Wanted: the driven gear of a spur pair that turns a robot's forearm, 3,000 a year.

The pinion has 22 teeth of module 1.25 and runs at 35 mm centres. Take the end face of the shaft's bearing as z 0. The bearing's inner ring is 25 mm across there. The pinion's teeth run from z 1.5 to 15.5. The shaft is 12 mm, with a parallel key 4 wide and 10 long that stands 1.5 proud. It ends at z 14.5 in a thread M12 x 1. A slotted nut, 22 across and 4 thick, clamps gear and bearing together.

The gear room is 48 mm across, with its floor at z -0.5 and its roof at z 15.5. Shaft torque peaks at 7 x 34/22 = 10.8 N m, at up to 2,800 rpm. Grease reaches the teeth.

Centres of 35 mm leave 34 teeth. At peak they carry 10.8/0.02125 = 510 N over a face of 12 mm. The wheel is 16MnCr5: turned, broached for the key, hobbed and case hardened, with the bore ground afterwards.

Height is the tight dimension. A 20 mm boss, 1.5 long, bears on the bearing's inner ring and lifts the teeth 2 mm off the floor. The toothed rim then ends at z 13.5. A 4 mm nut on top of that would reach z 17.5 and hit the roof, so it sits in a recess 30 across and 3 deep. It ends at z 14.5, level with the shaft and 1 mm below the roof. The recess leaves 4 mm round the nut for a spanner.

CAD program (CadQuery, mm):

```python
"""J4 wheel."""

import math
import cadquery as cq

BACKLASH = 0.05  # in modules, off each tooth
EDGE = 0.3

MODULE, TEETH, START, WIDTH = 1.25, 34, 1.5, 12
KEY_WIDTH, KEY_HUB = 4, 1.8  # DIN 6885 A: depth in hub
NUT_BORE = 12  # the slotted nut
HEIGHT = START + WIDTH


def polar(radius, angle):
    return radius * math.cos(math.radians(angle)), radius * math.sin(math.radians(angle))


def slope(angle):
    return math.tan(math.radians(angle))


def involute_half(pitch, thick, r):
    """Half the angle that a tooth of 20 degrees, so thick on its pitch radius, takes up on a radius."""
    angle = math.acos(min(pitch * math.cos(math.radians(20)) / r, 1))
    return math.degrees(thick / 2 / pitch + slope(20) - math.radians(20) - math.tan(angle) + angle)


def tooth_outline(module, teeth):
    """Involute teeth, the first on +x."""
    pitch, step = module * teeth / 2, 360 / teeth
    root, tip = pitch - 1.25 * module, pitch + 1.1 * module

    def half(r):
        return involute_half(pitch, (math.pi / 2 - BACKLASH) * module, r)

    radii = [root + (tip - root) * k / 5 for k in range(6)]
    outline = cq.Workplane("XY").moveTo(*polar(root, -half(root)))
    for k in range(teeth):
        rise, fall = ([polar(r, k * step + way * half(r)) for r in radii] for way in (-1, 1))
        outline = (
            outline.spline(rise[1:], includeCurrent=True)
            .lineTo(*fall[-1])
            .spline(fall[-2::-1], includeCurrent=True)
            .threePointArc(polar(root, (k + 0.5) * step), polar(root, (k + 1) * step - half(root)))
        )
    return outline.close()


rim = (
    cq.Workplane("XY")
    .workplane(offset=START)
    .circle(45 / 2)
    .extrude(WIDTH)
    .edges("%CIRCLE")
    .chamfer(EDGE)
)

# hub, bore and nut recess
blank = (
    cq.Workplane("XY")
    .circle(20 / 2)
    .extrude(START)
    .union(rim)
    .faces(">Z")
    .workplane(origin=(0, 0, HEIGHT))
    .cboreHole(NUT_BORE, 30, 3)
    .faces("<Z")
    .edges()
    .chamfer(EDGE)
)

keyway = (
    cq.Workplane("XY")
    .rect(NUT_BORE / 2 + KEY_HUB, KEY_WIDTH, centered=(False, True))
    .extrude(HEIGHT)
)

teeth = tooth_outline(MODULE, TEETH).extrude(HEIGHT)

result = blank.cut(keyway).intersect(teeth)
```
